At the bottom of a flux funnel, four walls of 1.9 mm steel sheet end level, round an outlet 110 mm square inside. Flux leaves through a turned steel spout below it, 76 mm outside and 68 inside, on the outlet's centre. A solenoid valve of 0.65 kg and a hose hang on the spout, and the hose tugs at it whenever the torch weaves. Design the piece that joins funnel and spout. It must let no flux out at the edges, and shouldn't narrow the way into the spout. The flux is dry and abrasive, and lies about 450 mm deep. One for each machine, twelve machines a year.

A flat plate closes the square and holds the round. It measures 113.8 mm square, which is the outlet plus both walls, so its edges are flush with the funnel outside and are easily welded tight. The 68 mm hole is the spout's own bore and leaves no step for the flux.

The funnel's weight of flux is small. The hose's tugging decides the thickness, since it works the plate round the spout. I take 3 mm against the walls' 1.9: stiffer, and a better match for the weld to the spout's 4 mm wall.

A flat floor keeps some flux in its corners, where the ledge is up to 44 mm wide. That is dead stock and does no harm, and a sloped transition would need folding.

It is laser-cut from S235 and painted with the hopper.

The model, in FreeCAD:

```python
"""Hopper floor."""

import FreeCAD as App
import Part
from FreeCAD import Vector

T_HOPPER = 1.9
T_LID = 3.04
HOPPER_OUTLET = 110
SPOUT_D = 76
SPOUT_WALL = 4

side = HOPPER_OUTLET + 2 * T_HOPPER
floor = Part.makeBox(side, side, T_LID, Vector(-side / 2, -side / 2, 0))
hole = Part.makeCylinder((SPOUT_D - 2 * SPOUT_WALL) / 2, T_LID)

result = floor.cut(hole)
Part.show(result)
```
